Closing the rear of an axial piston pump, this part leads 159 L/min of mineral oil in through an SAE J518 2 inch side port, at down to 0.8 bar absolute, and out at up to 280 bar through a 1 inch rear port or a 1 1/4 inch port opposite the suction. Its joint face, square to the shaft, carries a valve plate (bore 52.1 mm, kidneys at 40.5 mm radius), a 52 x 13 mm bearing cup and two M16 x 1.5 stroke guides 74 mm either side of the shaft; the side ports lie 37 mm behind that face, and a control valve on a third side, 21 mm behind it, needs delivery, control and tank lines. Four M14 screws on a 122 mm square and two 8 mm dowels locate it on the case against 44 kN of piston thrust, for 1,000 pumps a year.

The oil passages on the delivery side hold 280 bar. That pressure puts their walls in tension, so I choose ductile iron GJS-600.

The suction passage goes from a 46 mm round inside the port to a flat 72 x 20 mm behind the kidney. A drill can't make that, so the cover is sand cast with two cores. At 159 L/min the round part runs at 1.6 m/s, which helps with a low inlet pressure. The thin lines to the valve and the guides are drilled, 4 to 5 mm.

The bearing seat is 10 mm deep, so the 13 mm cup stands out by 3 mm and centres the valve plate. A 45 mm recess behind the cup lets a puller hook on.

One dowel has a round hole and the other a slot, so the cover is located without an exact dowel spacing. An O-ring groove, 2.8 x 1.55 mm, follows the case's opening.

CAD program (build123d, mm):

```python
"""End cover. The origin is on the shaft's axis at the pump's mounting face, so the joint face lies at z = -180
and "behind" it is toward -z. The suction port faces +y and the control valve -x."""

from collections import namedtuple
from math import acos, cos, degrees, hypot, radians, sin, sqrt, tan
from build123d import *

X, Y, Z = Vector(1, 0, 0), Vector(0, 1, 0), Vector(0, 0, 1)
DRAFT, BLEND, STOCK, SMALL_STOCK = 1.5, 2, 3, 2
PLAY = 0.03
GLAND_W = 2.8
GLAND_H = 1.55
M6 = (6, 1)
M8F = (8, 1)
M10 = (10, 1.5)
M12 = (12, 1.75)
M16F, M20F, M24F = (16, 1.5), (20, 1.5), (24, 1.5)
SAE4, SAE10 = (11.11, 1.27), (22.23, 1.814)  # 7/16-20 UNF and 7/8-14 UNF ports
PortSeal = namedtuple("PortSeal", "mouth depth angle neck relief inner cord")
PORT_SEALS = {M8F: PortSeal(9.1, 1.6, 12, 6.4, 2, 6.1, 1.6), SAE4: PortSeal(12.45, 2.4, 12, 9.25, 2.4, 8.92, 1.83),
              M16F: PortSeal(17.8, 2.4, 15, 13.8, 3, 13.3, 2.2), M20F: PortSeal(21.8, 2.4, 15, 17.8, 3, 17.3, 2.2),
              SAE10: PortSeal(23.9, 2.5, 15, 19.6, 3.2, 19.18, 2.46), M24F: PortSeal(25.8, 2.4, 15, 21.8, 3, 21.3, 2.2)}
JOINT, RIM_R, RIM_T = -180, 102, 17
MOUTH = (102, 76, 20)
CUP_PRESS = 0.05
REAR_BEARING = (25, 52, 16.25, 15, 13)
COVER_SCREWS = [(x, y) for x in (-61, 61) for y in (-61, 61)]
DOWELS, DOWEL_D, DOWEL_DEPTH, DOWEL_SLOT_L = [(82, -40), (-82, 40)], 8, 11, 9  # the cover takes the second in a slot
BAR_X, BAR_Y, BAR_Z = 103, 33, -222
PORT_Y, PORT_Z, OUTLET = 104, -217, Vector(-40, -6, -252)  # the side delivery port is blanked
SUCTION, SIDE_PORT, DELIVERY = (50, 77.8, 42.9), (32, 58.7, 30.2), (25, 52.4, 26.2)  # SAE J518 2, 1 1/4, 1 inch
REAR_CUP_Z, PULLER_ROOM = -190, (45, 4)  # a puller hooks behind the cup
SCREW_SEAT = JOINT - 16
BLANK_R = 38
BLANK_LOBE = 10
PITCH_R = 40.5
GALLERIES, GALLERY_W, GALLERY_H = [(85, 130), (-95, 130)], 9, 20
PIN_D = 4
TIMING_R = 50
ACTUATOR_X = 74
VALVE = Vector(-BAR_X, 0, -201)
P_Y = 14
A_Y = 4
T_Y = -16
VALVE_SCREWS = [(y, z) for y in (19, -11) for z in (-13, 13)]


def polar(r, angle, z=0):
    return Vector(r * cos(radians(angle)), r * sin(radians(angle)), z)


def bolt_places(port, centre, across=Z):
    return [Vector(centre) + X * a * port[1] / 2 + across * b * port[2] / 2 for a in (-1, 1) for b in (-1, 1)]


Holes = namedtuple("Holes", "places along d depth kind pitch threaded profile", defaults=("drill", 0, 0, None))


def tapped(places, along, thread, length, depth=None, kind="drill"):
    return Holes(places, along, thread[0], depth or length + 2 * thread[1], kind, thread[1], length)


def coned(places, along, *profile):
    return Holes(places, along, profile[0][0], profile[-1][1], "cone", profile=profile)


def ports(name, places, along, thread, *sizes):
    seal, core = PORT_SEALS[thread], drill_under(*thread)
    throat = seal.mouth - 2 * seal.depth * tan(radians(seal.angle))
    return {name: tapped(places, along, thread, *sizes),
            f"{name} ring seat": coned(places, along, (seal.mouth, 0), (throat, seal.depth), (core, seal.depth + (throat - core) / 2))}


def drill_under(d, pitch):
    step = 0.05 if d - pitch < 13 else 0.25
    return round(round((d - pitch) / step) * step, 2)


GUIDE_PLACES = [(x, 0, JOINT) for x in (-ACTUATOR_X, ACTUATOR_X)]
BIAS_FEED, VENT_X, GAUGE = polar(PITCH_R, -45, JOINT), -63, (ACTUATOR_X, 0, BAR_Z + SMALL_STOCK)
PRESSURE_WAY, BIAS_WAY = Vector(3, -0.9, -1.15).normalized(), (Vector(ACTUATOR_X, 0, -206) - BIAS_FEED).normalized()
COVER_HOLES = {
    "cup seat": Holes([(0, 0, JOINT)], -Z, REAR_BEARING[1] - CUP_PRESS, JOINT - REAR_CUP_Z, "bore"),
    "puller room": Holes([(0, 0, REAR_CUP_Z)], -Z, *PULLER_ROOM, "bore"),
    "screw seats": Holes([(*p, SCREW_SEAT - 60) for p in COVER_SCREWS], Z, 23, 60, "flat"),
    "screw holes": Holes([(*p, JOINT) for p in COVER_SCREWS], -Z, 15.5, RIM_T),
    "dowel": Holes([(*DOWELS[0], JOINT)], -Z, DOWEL_D, DOWEL_DEPTH, "ream"),
    "timing pin": Holes([(TIMING_R, 0, JOINT)], -Z, PIN_D, 7, "ream"),
    "control guide": tapped(GUIDE_PLACES[:1], -Z, M16F, 21.5, 24, "flat"),
    "bias guide": tapped(GUIDE_PLACES[1:], -Z, M16F, 21.5, 30),
    **ports("gauge port", [GAUGE], Z, M16F, 14),
    "gauge seat": Holes([(ACTUATOR_X, 0, BAR_Z - 1)], Z, 24, 1 + SMALL_STOCK, "flat"),
    "suction mouth": Holes([(0, PORT_Y, PORT_Z)], -Y, SUCTION[0], 12, "flat"),
    "suction bolts": tapped(bolt_places(SUCTION, (0, PORT_Y, PORT_Z)), -Y, M12, 22),
    "side mouth": Holes([(0, -PORT_Y, PORT_Z)], Y, SIDE_PORT[0], 12, "flat"),
    "side bolts": tapped(bolt_places(SIDE_PORT, (0, -PORT_Y, PORT_Z)), Y, M10, 21),
    "delivery mouth": Holes([OUTLET], Z, DELIVERY[0], 20, "flat"),
    "delivery bolts": tapped(bolt_places(DELIVERY, OUTLET, Y), Z, M10, 18),
    "valve screws": tapped([VALVE + (0, *p) for p in VALVE_SCREWS], X, M6, 14.5),
    "pressure way spot face": Holes([VALVE + Y * P_Y], PRESSURE_WAY, 5, 2, "flat"),
    "pressure way": Holes([VALVE + Y * P_Y], PRESSURE_WAY, 4.5, 62),
    "control way": Holes([VALVE + Y * A_Y], X, 4, BAR_X - ACTUATOR_X),
    "tank way": Holes([VALVE + Y * T_Y], X, 4, BAR_X + VENT_X + 2),
    "tank vent": Holes([(VENT_X, T_Y, JOINT)], -Z, 5, JOINT - VALVE.Z + 2),
    "bias way spot face": Holes([BIAS_FEED], BIAS_WAY, 5, 17, "flat"),  # in the wall of the delivery gallery
    "bias way": Holes([BIAS_FEED], BIAS_WAY, 4, 55)}


def spun(*corners):
    """The solid that a closed line of (diameter, z) sweeps about z."""
    return Solid.revolve(Face(Wire.make_polygon([(d / 2, 0, z) for d, z in corners])), 360, Axis.Z)


def drill(holes):
    for h in holes.values():
        d = drill_under(h.d, h.pitch) if h.pitch else h.d
        mouth = [(h.d, 0), (h.d, h.threaded), (d, h.threaded)] if h.pitch else [(d, 0)]
        lead = 0 if max(map(abs, h.along)) > 0.999 or h.pitch else -d / 2
        wall = h.profile or [(h.d, lead), *mouth[1:], (d, h.depth)]
        tool = spun((0, wall[0][1]), *wall, (0, h.depth + 0.3 * d * (h.kind == "drill")))
        add([Plane(p, z_dir=h.along) * tool for p in h.places], mode=Mode.SUBTRACT)


def inside_corners(part):
    def hollow(edge, faces):
        a, b = (face.normal_at(edge @ 0.5) for face in (faces[0], faces[-1]))
        return a.get_angle(b) > 20 and part.is_inside(edge @ 0.5 + (a - b).normalized() * 0.2)

    beside = {}
    for face in part.faces():
        for edge in face.edges():
            beside.setdefault(edge, []).append(face)
    return ShapeList(edge for edge, faces in beside.items() if hollow(edge, faces))


def rounded(corners, radius):
    with BuildSketch(mode=Mode.PRIVATE) as outline:
        Polygon(*corners, align=None)
        fillet(outline.vertices(), radius)
    return outline.sketch


def mirrored(quarter):
    half = quarter + [(x, -y) for x, y in reversed(quarter) if y]
    return (half + [(-x, -y) for x, y in half])[::-1]


def arc_slots(slots, width):
    with BuildSketch(mode=Mode.PRIVATE) as outline:
        for middle, arc in slots:
            SlotArc(Edge.make_three_point_arc(*(polar(PITCH_R, middle + k * arc / 2) for k in (-1, 0, 1))), width)
    return outline.sketch


def lozenge(diagonal, half_width, end_radius, grow=0):
    """A section of the room in the housing."""
    reach, y = diagonal + grow * sqrt(2), half_width + grow
    with BuildSketch(mode=Mode.PRIVATE) as outline:
        Polygon(*mirrored([(reach - y, y), (reach, 0)]), align=None)
        corners = outline.vertices().sort_by(Axis.X)
        fillet(corners[1:-1], 20 + grow)
        fillet([v for v in outline.vertices() if abs(v.Y) < 1], end_radius + grow)
    return outline.sketch


def tangent_angle(radius, corner):
    return degrees(acos(corner[0] / hypot(*corner)) + acos(radius / hypot(*corner)))


def lobed(radius, corners):
    """A disc, with tangents out to an ear at each end of x whose corners are (±x, ±y)."""
    x, y = corners
    touch = polar(radius, tangent_angle(radius, corners))
    with BuildSketch(mode=Mode.PRIVATE) as outline:
        with BuildLine():
            for s in (1, -1):
                Polyline((s * touch.X, -s * touch.Y), (s * x, -s * y), (s * x, s * y), touch * s)
                ThreePointArc(touch * s, (0, s * radius), (-s * touch.X, s * touch.Y))
        make_face()
        fillet([v for v in outline.vertices() if abs(v.X) > x - 0.01], 8)
    return outline.sketch


def port_boss(port, radius, lobe):
    """A side port's boss toward +y: it has the flange's outline, and slopes in to the middle of the cover."""
    half, top = port[1] / 2 + lobe, Plane((0, 0, JOINT + STOCK), x_dir=X, z_dir=-Z)
    with BuildPart(mode=Mode.PRIVATE) as boss:
        with BuildSketch(Plane.XZ):
            add(Pos(0, PORT_Z) * lobed(radius, (half + 1, port[2] / 2 + lobe - 2)))
            with Locations((0, PORT_Z + 15)):
                Rectangle(2 * half + 2, 60)
        extrude(amount=-120)
        extrude(top * rounded(mirrored([(half, PORT_Y + STOCK + 2)]), 4), 95, taper=DRAFT, mode=Mode.INTERSECT)
        slope = [(-20, BAR_Z - 3), (28, BAR_Z - 3), (PORT_Y, PORT_Z - radius - 7), (-20, PORT_Z - radius - 60)]
        extrude(Plane.YZ * rounded(slope, 8), 60, both=True, mode=Mode.SUBTRACT)
    return boss.part


def cover_casting():
    top = Plane((0, 0, JOINT + STOCK), x_dir=X, z_dir=-Z)
    bar = [(-BAR_X - STOCK - 3, -BAR_Y), (70, -BAR_Y), (BAR_X + 2, -22), (BAR_X + 2, 22), (70, BAR_Y), (-BAR_X - STOCK - 3, BAR_Y)]
    lumps = [(Circle(RIM_R + 0.5), SCREW_SEAT - SMALL_STOCK), (rounded(bar, 6), BAR_Z),
             (Pos(OUTLET.X, -OUTLET.Y) * RectangleRounded(76, 2 * (BAR_Y + OUTLET.Y) - 1, 8), OUTLET.Z - STOCK)]
    with BuildPart() as casting:
        for outline, z in lumps:
            with BuildPart() as lump:
                extrude(top * outline, JOINT + STOCK - z, taper=DRAFT)
                fillet(lump.edges().group_by(Axis.Z)[0], 2.5)
        add(port_boss(SUCTION, 42, 12))
        add(Rot(0, 0, 180) * port_boss(SIDE_PORT, BLANK_R, BLANK_LOBE + 1))
        fillet(inside_corners(casting.solid()), BLEND)
    return casting.part


def cover_cores():
    """The suction passage, and the delivery passage with its branch to the rear port."""
    elbow = Vector(OUTLET.X, OUTLET.Y, -207)
    with BuildPart() as cores:
        for s, port, width in ((1, SUCTION, 36), (-1, SIDE_PORT, 26)):
            r = port[0] / 2 - 2
            rows = [(32, -197, width, 10), (86, PORT_Z, r, r), (PORT_Y + 10, PORT_Z, r, r)]
            for y, z, a, b in rows:
                with BuildSketch(Plane((0, s * y, z), x_dir=X, z_dir=Y)):
                    Ellipse(a, b)
            loft(ruled=True)
            for z, draft in ((PORT_Z - r - 3, 2), (JOINT + STOCK, 0)):  # a drop print, out to the parting
                with BuildSketch(Plane((0, s * (PORT_Y + STOCK), z), x_dir=X * s)):
                    Rectangle(port[0] + 6 - 2 * draft, 30 - draft, align=(Align.CENTER, Align.MIN))
            loft(ruled=True)
        start = Vector(0, -52, -205)
        add(Solid.make_cylinder(9.5, (elbow - start).length, Plane(start, z_dir=elbow - start)))
        add(Pos(elbow) * spun((0, 11), (15, 11), (21, 8), (21, -48), (18, -70), (0, -70)))
    return cores.part


def gasket_line(grow=0):
    return lozenge(*MOUTH, 3.5 + grow)


def dowel_slot():
    place = Vector(DOWELS[1])
    return SlotCenterPoint(place, place + place.normalized() * (DOWEL_SLOT_L - DOWEL_D) / 2, DOWEL_D + PLAY)


casting, cores, slot = cover_casting(), cover_cores(), dowel_slot()
with BuildPart() as cover:
    add(casting)
    with Locations((-BAR_X, 0, JOINT)):
        Box(220, 2 * PORT_Y, 100, align=(Align.MIN, Align.CENTER, Align.MAX), mode=Mode.INTERSECT)
    with Locations(OUTLET - Z * 5):
        Box(80, 60, 10, mode=Mode.SUBTRACT)
    add(cores, mode=Mode.SUBTRACT)
    face = Plane.XY.offset(JOINT)
    extrude(face * arc_slots(GALLERIES, GALLERY_W), GALLERY_H, dir=-Z, mode=Mode.SUBTRACT)
    extrude(face * (gasket_line(GLAND_W / 2) - gasket_line(-GLAND_W / 2)), GLAND_H, dir=-Z, mode=Mode.SUBTRACT)
    extrude(face * slot, DOWEL_DEPTH, dir=-Z, mode=Mode.SUBTRACT)
    drill(COVER_HOLES)

result = cover.part
```
